An arm that tightens an engine belt swings on this part, which stands in a cast aluminium base with its lower end level with the base's mounting face, the datum. The base surrounds it up to 23.5 mm; two plain bushings of 16 mm bore run on it between there and 63 mm, where a fixed plate, 3 mm thick with an 11.1 mm hole, must be held for good against the arm's end thrust. A cap leaves room up to 68.5 mm. The belt pushes sideways with 1,100 N at 91 mm, and the shaft may neither turn nor pull out; 50,000 are made a year.

The belt's push bends the shaft with 1,100 N × 67.5 mm = 74 Nm where it leaves the base. On a 15.96 mm journal that is 186 MPa, which bolt steel 23MnB4 carries easily. The steel also suits cold heading, the quick way to make a stepped pin at this volume.

The journal is induction-hardened and ground, with 0.04 mm of play in the bushings. The part inside the base is 16.2 mm thick. Two grooves, 14.6 mm in diameter, stop it from pulling out, and a straight knurl above them stops it from turning.

At 63 mm the shaft steps down to an 11 mm tenon, and the plate rests on that shoulder. The tenon stays soft, so its end can be staked over to 13.5 mm. The staked head is 1.2 mm high and clears the cap by 1.3 mm.

The model, in FreeCAD:

```python
"""Pivot shaft."""

import FreeCAD as App
import Part
from FreeCAD import Vector

POST_Z = 23.5
THRUST_Z = 62
SHAFT_D, JOURNAL_D, TENON_D, STAKE_D, STAKE_H = 16.2, 15.96, 11, 13.5, 1.2
ANCHOR_D = 14.6
ANCHORS = [(3, 5), (7, 9)]
BUSH_FLANGE_T = 1
PLATE_T = 3
PLATE_Z = THRUST_Z + BUSH_FLANGE_T

# Straight knurls key it in the base and the plate on its tenon; they are drawn plain
body, journal, tenon, top = SHAFT_D / 2, JOURNAL_D / 2, TENON_D / 2, PLATE_Z + PLATE_T
grooves = [at for z0, z1 in ANCHORS for at in ((body, z0), (ANCHOR_D / 2, z0), (ANCHOR_D / 2, z1), (body, z1))]

profile = [(0, 0), (body, 0), *grooves, (body, POST_Z - 1), (journal, POST_Z - 1), (journal, PLATE_Z - 0.5), (journal - 0.5, PLATE_Z),
           (tenon, PLATE_Z), (tenon, top), (STAKE_D / 2, top), (STAKE_D / 2 - 0.6, top + STAKE_H), (0, top + STAKE_H), (0, 0)]
face = Part.Face(Part.makePolygon([Vector(r, 0, z) for r, z in profile]))

result = face.revolve(Vector(0, 0, 0), Vector(0, 0, 1), 360)
Part.show(result)
```
